Four times a year, a part is needed that joins a manikin's printed hand to its forearm and takes the push rod that swings the arm. With the seam between the two shells as datum, the forearm offers a 44.4 mm bore 46 mm deep above it, with M5 screws at front and back 37 mm up, and the hand the same bore 28 mm deep below it, with one M5 screw in front 11 mm down; the rod's clevis has a foot 24 mm wide and 20 mm high, centred 14 mm below the seam and 19 mm behind the axis, held by an M6 screw, with its pin 31 mm further out. The rod pushes and pulls with up to 47 N, partly along the arm, and a lead with a 7 mm coupling must pass through.

The rod must pull on metal, not on a printed shell, so one 6061-T6 ring fills both bores: 44 mm in diameter and 74 mm long. It is turned, then slotted, drilled and tapped.

A slot 20.1 mm wide runs across the back. The clevis stands on its floor, 19 mm from the axis, and the slot's sides take the thrust along the arm, so the screw is not sheared. The tipping moment, 47 × 0.031 = 1.5 N m, pulls about 150 N on the M6.

The bore is 18 mm, wide enough for the coupling. It leaves 10 mm of thread under the slot; a 30 mm bore would leave 4. Three M5 threads match the shells' screws.

The part in build123d (millimetres):

```python
"""Wrist ring. Its origin is the middle of its lower end, 28 mm below the seam; z points up the forearm and y to the back."""

import math
from functools import cache
from build123d import *

CLEVIS_H = 20
LEAD_Y = 10.5
LEAD_HOLE = 7
RING_SCREWS_Y = (-10, 0)
RING_H, RING_FLOOR, RING_WALL, RING_LAP, RING_SCREW_Z = 26, 6, 7, 8, 19
SMALL_RING_D, KNEE_RING_D, THIGH_RING_D, NECK_RING_D = 44, 76, 130, 112
SHIN_RING_D, SHIN_RING_H, SHIN_SCREW_Z, SHIN_FLAT = 58, 36, 22, 26  # FLAT: the floor of the slot for the clevis
WRIST_BORE, WRIST_FLAT, WRIST_CLEVIS_Z, CLEVIS_PLAY = 18, 19, -14, 0.1
WRIST_RING, THIGH_RING, NECK_RING = (-28, 46), (-22, 22), (-16, 18)  # ends, from the seam
WRIST_SCREWS, THIGH_SCREWS, NECK_SCREWS = (-11, 37), (-12, 12), (-8, 10)
Y = Vector(0, 1, 0)
Z = Vector(0, 0, 1)
PITCH = {3: 0.5, 4: 0.7, 5: 0.8, 6: 1, 8: 1.25, 10: 1.5, 12: 1.75}  # ISO 261 coarse
TAP_DRILL = {3: 2.5, 4: 3.3, 5: 4.2, 6: 5, 8: 6.8, 10: 8.5, 12: 10.2}


def sin(degrees):
    return math.sin(math.radians(degrees))


def cos(degrees):
    return math.cos(math.radians(degrees))


def tan(degrees):
    return math.tan(math.radians(degrees))


def facing(at, z, x=None):
    """A place at a point, with its z axis along z."""
    return Plane(origin=at, z_dir=z, x_dir=x).location


def block(xs, ys, zs, mode=Mode.ADD):
    spans = [sorted(s) for s in (xs, ys, zs)]
    with Locations([tuple(low for low, high in spans)]):
        Box(*(high - low for low, high in spans), align=Align.MIN, mode=mode)


def hole(at, along, d, depth, **finish):
    return dict(at=tuple(at), along=tuple(along), d=d, depth=depth, **finish)


def tapped(at, along, size, length, through=False):
    """A tapped hole; tap and drill run on past the thread that is needed."""
    thread = length + 2 * PITCH[size] * through
    return hole(at, along, TAP_DRILL[size], thread + 2 * PITCH[size] + 0.3 * TAP_DRILL[size], tap=size, tap_depth=thread)


def drill(holes):
    """Drilled holes with their 118 degree point, tapped, reamed or countersunk."""
    for h in holes:
        r, point = h.get("ream", h["d"]) / 2, h["d"] / 2 / tan(59)
        side = [(h["tap"] / 2, 0), (h["tap"] / 2, h["tap_depth"]), (r, h["tap_depth"])] if "tap" in h else [(r, 0)]
        if "countersink" in h:
            side = [(h["countersink"] / 2, 0), (r, h["countersink"] / 2 - r)]
        section = Face(Wire.make_polygon([(u, 0, w) for u, w in [(0, -1), (side[0][0], -1), *side, (r, h["depth"] - point), (0, h["depth"])]]))
        add(facing(h["at"], h["along"]) * Solid.revolve(section, 360, Axis.Z), mode=Mode.SUBTRACT)


def stepped(*steps, edge=0.5, start=0):
    """A turned outline (d, z) from steps of (d, z at its end), with a chamfer on each outer corner. Bores take a negative edge."""
    line, z0 = [], start
    for k, (d, z1) in enumerate(steps):
        first = k == 0 or (steps[k - 1][0] - d) * edge < 0
        last = k == len(steps) - 1 or (steps[k + 1][0] - d) * edge < 0
        line += [(d - 2 * edge, z0), (d, z0 + abs(edge))] if first else [(d, z0)]
        line += [(d, z1 - abs(edge)), (d - 2 * edge, z1)] if last else [(d, z1)]
        z0 = z1
    return line


def turn(outside, inside=None, mode=Mode.ADD):
    """Revolves an outline (d, z), and the outline of its bore, about z."""
    inside = inside or [(0, outside[0][1]), (0, outside[-1][1])]
    revolve(Face(Wire.make_polygon([(d / 2, 0, z) for d, z in [*outside, *inside[::-1]]])), Axis.Z, mode=mode)


def radial(angle):
    return Vector(cos(angle), sin(angle), 0)


FRONT_BACK, SIDES = (-90, 90), (0, 180)


def radial_taps(d, wall, heights, angles):
    return [tapped(radial(a) * (d / 2) + Z * z, -radial(a), 5, wall, through=True) for z in heights for a in angles]


def bush(d, bore, length, edge=0.5):
    """The outlines of a plain turned bush."""
    return stepped((d, length), edge=edge), stepped((bore, length), edge=-edge)


def cup_outline(bore, high):
    return [(0, 0), (0, RING_FLOOR), (bore, RING_FLOOR), (bore, high - 0.5), (bore + 1, high)]


CUP_HOLES = [hole((0, y, 0), Z, size, RING_FLOOR + 4) for y, size in [*((y, 5.5) for y in RING_SCREWS_Y), (LEAD_Y, LEAD_HOLE)]]


def cup_ring(d):
    """A ring whose floor carries a fork or a tongue: its outlines and holes."""
    return (stepped((d, RING_H), edge=0.8), cup_outline(d - 2 * RING_WALL, RING_H)), CUP_HOLES + radial_taps(d, RING_WALL, [RING_SCREW_Z], FRONT_BACK + SIDES)


def seam_ring(d, ends, screws):
    """A ring that bridges a seam: its outlines and holes."""
    return bush(d, d - 2 * RING_WALL, ends[1] - ends[0], 0.8), radial_taps(d, RING_WALL, [z - ends[0] for z in screws], FRONT_BACK)


SHIN_BORE, WRIST_WALL, WRIST_SLOT_Z = SMALL_RING_D - 2 * RING_WALL, (SMALL_RING_D - WRIST_BORE) / 2, WRIST_CLEVIS_Z - WRIST_RING[0]
RINGS = {"small": cup_ring(SMALL_RING_D), "knee": cup_ring(KNEE_RING_D), "thigh": seam_ring(THIGH_RING_D, THIGH_RING, THIGH_SCREWS), "neck": seam_ring(NECK_RING_D, NECK_RING, NECK_SCREWS),
         "wrist": (bush(SMALL_RING_D, WRIST_BORE, WRIST_RING[1] - WRIST_RING[0], 0.8),
                   [*radial_taps(SMALL_RING_D, WRIST_WALL, [WRIST_SCREWS[0] - WRIST_RING[0]], FRONT_BACK[:1]), *radial_taps(SMALL_RING_D, WRIST_WALL, [WRIST_SCREWS[1] - WRIST_RING[0]], FRONT_BACK),
                    tapped((0, WRIST_FLAT, WRIST_SLOT_Z), -Y, 6, WRIST_FLAT - WRIST_BORE / 2, through=True)]),
         "shin": ((stepped((SMALL_RING_D, RING_LAP), (SHIN_RING_D, SHIN_RING_H), edge=0.8), cup_outline(SHIN_BORE, SHIN_RING_H)),
                  [*CUP_HOLES, *radial_taps(SHIN_RING_D, (SHIN_RING_D - SHIN_BORE) / 2, [SHIN_SCREW_Z], FRONT_BACK[:1] + SIDES),
                   tapped((0, SHIN_FLAT, SHIN_SCREW_Z), -Y, 6, SHIN_FLAT - SHIN_BORE / 2, through=True)])}
CLEVIS_SEATS = {"wrist": (WRIST_FLAT, WRIST_SLOT_Z), "shin": (SHIN_FLAT, SHIN_SCREW_Z)}


def clevis_ring(name):
    """A ring with a slot across its back, whose floor bears the clevis and whose sides take the rod's thrust."""
    (outlines, holes), (floor, z), half = RINGS[name], CLEVIS_SEATS[name], (CLEVIS_H + CLEVIS_PLAY) / 2
    with BuildPart() as ring:
        turn(*outlines)
        block((-SHIN_RING_D, SHIN_RING_D), (floor, SHIN_RING_D), (z - half, z + half), Mode.SUBTRACT)
        drill(holes)
    return ring.part


@cache
def make_wrist_ring():
    return clevis_ring("wrist")


result = make_wrist_ring()
```
